This flat deck ties together a 126 g camera quadcopter. Origin: centre of the motor pattern; y runs aft; mm.
- Four motors hang below at (±33.0, ±26.7): three M1.4 screws on a 6.6 circle, one pointing outward. Thrust is 0.9 N each.
- Guard pillars below at (±28.4, 0) and (0, 27.2), M2 from above. The side pillars end in spigots 3.4 across, 0.8 high.
- Control board below on four M2 screws, 18.0 from (0, 3.2) along x and y. They must stand firm although a soft battery cage lies under two heads.
- The cage's key, 13.9 square and 1.5 deep, enters at (0, 3.2).
- Rubber dampers at (±17.2, -46.3) and (±13.3, -19.8), necks 3 across and 2 long.
- Two 2 mm battery leads rise near (-23.6, 14.5).
- The propellers draw air past it; 15 g at most.
- 5,000 a year, indoor use.

The damper necks fix the thickness at 2 mm. I rout the plate from 7075-T6 sheet, which needs no mould and holds pressed-in nuts well. Those nuts sit in the four 3 mm board holes, so each board screw is a post of the plate however soft the cage is.

The outline is a truss with windows, to save mass and let air through. Its thinnest long struts are about 3 mm wide. Full thrust, 0.9 N at 27 mm from a side pillar, would put only 12 MPa in one such strut alone. One rear window also passes the battery leads. Window corners are rounded for the cutter.

Each motor gets a three-lobed pad with 1.5 mm screw holes and a 3.5 mm hole over the shaft's end. The side pillars' spigots enter recesses 3.5 across and 1 deep, which leaves 1 mm under the screw heads. The centre window is 14 mm square, 0.05 mm clear of the key on each side.

The model, in build123d:

```python
"""Main plate."""

import math
from build123d import *

LOW = (Align.CENTER, Align.CENTER, Align.MIN)
SIDES = (1, -1)


def polar(radius, degrees, x=0.0, y=0.0):
    return x + radius * math.cos(math.radians(degrees)), y + radius * math.sin(math.radians(degrees))


DIAGONAL, ARM_ANGLE = 85, 39
MOTOR_X, MOTOR_Y = polar(DIAGONAL / 2, ARM_ANGLE)
ROTORS = {"front left": (1, -1), "rear left": (1, 1), "rear right": (-1, 1), "front right": (-1, -1)}
MOTORS = [(sx * MOTOR_X, sy * MOTOR_Y) for sx, sy in ROTORS.values()]
ARM_WAYS = [math.degrees(math.atan2(y, x)) for x, y in MOTORS]
PLATE_T = 2
STACK_PITCH = 25.5  # standard whoop pattern, M2, turned 45 degrees
STACK_R = STACK_PITCH / math.sqrt(2)
BOARD_Y = 3.2
BOARD_HOLES = [polar(STACK_R, a, 0, BOARD_Y) for a in (0, 180, 90, 270)]
PILLAR_X, TAIL_Y = 28.4, 27.2
PILLARS = [(PILLAR_X, 0), (-PILLAR_X, 0), (0, TAIL_Y)]
FRONT_DAMPER, REAR_DAMPER = (17.2, -46.3), (13.3, -19.8)
DAMPERS = [(s * x, y) for x, y in (FRONT_DAMPER, REAR_DAMPER) for s in SIDES]
M2_CLEAR = 2.4
SPIGOT_D, SPIGOT_H, SPIGOT_PLAY, LEAD_IN = 3.4, 0.8, 0.1, 0.3  # the side pillars' upper ends enter recesses in the plate's underside
RECESS_D, RECESS_DEPTH = SPIGOT_D + SPIGOT_PLAY, SPIGOT_H + 0.2
MOTOR_PCD = 6.6
MOTOR_SCREW_CLEAR = 1.5
SHAFT_CLEAR = 3.5
PAD_R, PILLAR_PAD_R, DAMPER_PAD_R, DAMPER_HOLE, PLATE_FILLET = 2.4, 3, 3.3, 3, 1.5
PLATE_EDGE = [(4.5, -18.6, 0), (11, -23.4, 4), (15, -23.6, 0), (17.3, -45, 0), (19.6, -47, 0), (32.5, -29.6, 0),
              (33.5, -22, 0), (30.4, 0, 0), (33.5, 22, 0), (29.5, 28, 0), (16.3, 18, 0), (0, 27.6, 0)]
PLATE_WINDOWS = [[(30.2, 22.4, 0.8), (16.2, 12.4, 1.2), (19.8, 7.3, 2), (27.6, 4, 1)],
                 [(30.2, -22.4, 0.8), (27.3, -2.2, 1), (20.3, -0.6, 2), (12.4, -9.4, 1.5)],
                 [(18, -19.2, 0.8), (20.5, -39, 0.8), (28.4, -26.7, 1)],
                 [(3, 22.4, 0.8), (3, 16.4, 0.8), (13, 16.4, 0.8)],
                 [(3, -9.6, 0.8), (3, -15.4, 0.8), (12, -13, 0.8)],
                 [(12, BOARD_Y - 5.5, 0.8), (15.5, BOARD_Y, 0.8), (12, BOARD_Y + 5.5, 0.8)]]
CENTRE_WINDOW, CENTRE_ROUND = 14, 2  # under the cage, which keys into it
PRESS_NUT_HOLE = 3


def outline(corners):
    """A face from corners (x, y, radius)."""
    face = Face(Wire.make_polygon([c[:2] for c in corners]))
    for x, y, radius in corners:
        if radius:
            face = face.fillet_2d(radius, [face.vertices().sort_by_distance((x, y, 0))[0]])
    return face if face.normal_at().Z > 0 else -face


def both_halves(points):
    return [*points, *((-x, *rest) for x, *rest in reversed(points) if x)]


def hollow_corners(face):
    """The vertices at which a face's outer edge turns inward."""
    found = []
    for vertex in face.outer_wire().vertices():
        around = [polar(0.05, a, vertex.X, vertex.Y) for a in range(5, 360, 15)]
        if sum(face.is_inside((*p, vertex.Z)) for p in around) > 13:
            found.append(vertex)
    return found


def motor_screws(k):
    return [polar(MOTOR_PCD / 2, ARM_WAYS[k] + a, *MOTORS[k]) for a in (0, 120, 240)]


with BuildPart() as plate:
    with BuildSketch() as truss:
        add(outline(both_halves(PLATE_EDGE)))
        for place, way in zip(MOTORS, ARM_WAYS):
            add(Pos(place) * outline([(*polar(MOTOR_PCD / 2 + 2 * PAD_R, way + a), PAD_R) for a in (0, 120, 240)]))
        with Locations(*PILLARS):
            Circle(PILLAR_PAD_R)
        with Locations(*DAMPERS[:2]):
            Circle(DAMPER_PAD_R)
        fillet(hollow_corners(truss.face()), PLATE_FILLET)
        for window in PLATE_WINDOWS:
            for side in SIDES:
                add(outline([(side * x, y, r) for x, y, r in window]), mode=Mode.SUBTRACT)
        with Locations((0, BOARD_Y)):
            RectangleRounded(CENTRE_WINDOW, CENTRE_WINDOW, CENTRE_ROUND, mode=Mode.SUBTRACT)
    extrude(amount=PLATE_T)
    with Locations(*MOTORS):
        Hole(SHAFT_CLEAR / 2)
    with Locations(*(p for k in range(4) for p in motor_screws(k))):
        Hole(MOTOR_SCREW_CLEAR / 2)
    with Locations(*PILLARS):
        Hole(M2_CLEAR / 2)
    with Locations(*PILLARS[:2]):
        Cylinder(RECESS_D / 2, RECESS_DEPTH, align=LOW, mode=Mode.SUBTRACT)
    with Locations(*BOARD_HOLES):
        Hole(PRESS_NUT_HOLE / 2)
        Cone(PRESS_NUT_HOLE / 2 + LEAD_IN, PRESS_NUT_HOLE / 2, LEAD_IN, align=LOW, mode=Mode.SUBTRACT)
    with Locations(*DAMPERS):
        Hole(DAMPER_HOLE / 2)

result = plate.part
```
